- Function: drives the tool's roll axis from a motor at a robot's elbow, inside a hollow shaft of 13 bore.
- Datum: front face of the ball bearing that locates the rod lengthwise.
- That bearing, 8 × 19 × 6, lies from −6 to 0. There is a 1 mm shim ahead of it, and two behind it.
- Coupling hub: bore 8, from −18.5 to −8. It also holds the bearing against the rod's shoulder.
- Needle cups, bore 10, from 109.5 to 121.5 and from 634.3 to 646.3. Their needles run straight on the rod.
- Mitre gear: bore 10, hub 18, its back at 648.5, the apex at 668.5. Another gear's shaft, 10 thick, points at the apex from the side.
- 3.8 N m at peak, reversing; 4,560 rpm.
- 300 needed yearly.

Needles running straight on the rod need a hard, ground surface, so it is bought 10 mm hardened shafting, cut to 677 and faced. Only the rear 19.5 mm is turned, to 7.99, for bearing and coupling. The step, at 1, is the shoulder for the front shim. The front end stops 10 short of the apex, clear of the crossing shaft.

Cross pins of 2.5 hold coupling and gear, because they also hold both lengthwise, which keys would not. In the 8 mm end, with its hole, 3.8 N m gives about 51 MPa. Each side of the pin shears at about 97 MPa.

Speed is the weak point. Held only by the two cups, 525 apart, the rod would whirl at about 4,400 rpm. The ball bearing 118 behind the rear cup stiffens that end and lifts the estimate to about 6,000. This is to be proved by running it.

CAD program (OpenSCAD, mm):

```openscad
// Roll rod, along z, with its front end up. The datum, the ball bearing's front face, is at z = 121.5.

$fn = 96;

FOREARM_LENGTH = 790;  // from the program's origin to the mitre gears' apex
GRIP = 0.02;  // a pin's hole is this much under size
EASE = 0.02;
LEAD = 0.5;  // lead-in chamfer

ROD_BEARING = [8, 19, 6];
J5_TRACK = 114;
ROD_BEARING_Z = J5_TRACK + 1.5;
SHAFT_FROM = ROD_BEARING_Z + ROD_BEARING[2];  // the bearing's front face, where the hollow shaft begins
ROD_D = 10;
ROD_FROM = 103;
ROD_END = FOREARM_LENGTH - 10;
PIN_D = 2.5;
ROD_SHIM = [8, 14, 1];  // shims at each side of that bearing, picked to set the mitres' mesh
ROD_JOURNAL = ROD_BEARING[0] - EASE / 2;
ROD_STEP = SHAFT_FROM + ROD_SHIM[2];
STEP_EDGE = 0.3;  // chamfer at the shoulder
COUPLING_PIN = 108;
ROLL_MITRE_FIXING = 17;  // the mitre gear's cross pin, from the apex
ROD_PINS = [COUPLING_PIN, FOREARM_LENGTH - ROLL_MITRE_FIXING];

eps = 0.1;

module rod_profile() {
    polygon([
        [0, ROD_FROM],
        [ROD_JOURNAL / 2 - LEAD, ROD_FROM],
        [ROD_JOURNAL / 2, ROD_FROM + LEAD],
        [ROD_JOURNAL / 2, ROD_STEP],
        [ROD_D / 2 - STEP_EDGE, ROD_STEP],
        [ROD_D / 2, ROD_STEP + STEP_EDGE],
        [ROD_D / 2, ROD_END - LEAD],
        [ROD_D / 2 - LEAD, ROD_END],
        [0, ROD_END]
    ]);
}

module cross_pin(z) {
    translate([0, 0, z])
        rotate([0, 90, 0])
            cylinder(d = PIN_D - GRIP, h = ROD_D + 2 * eps, center = true);
}

module rod() {
    difference() {
        rotate_extrude() rod_profile();
        for (z = ROD_PINS) cross_pin(z);
    }
}

rod();
```
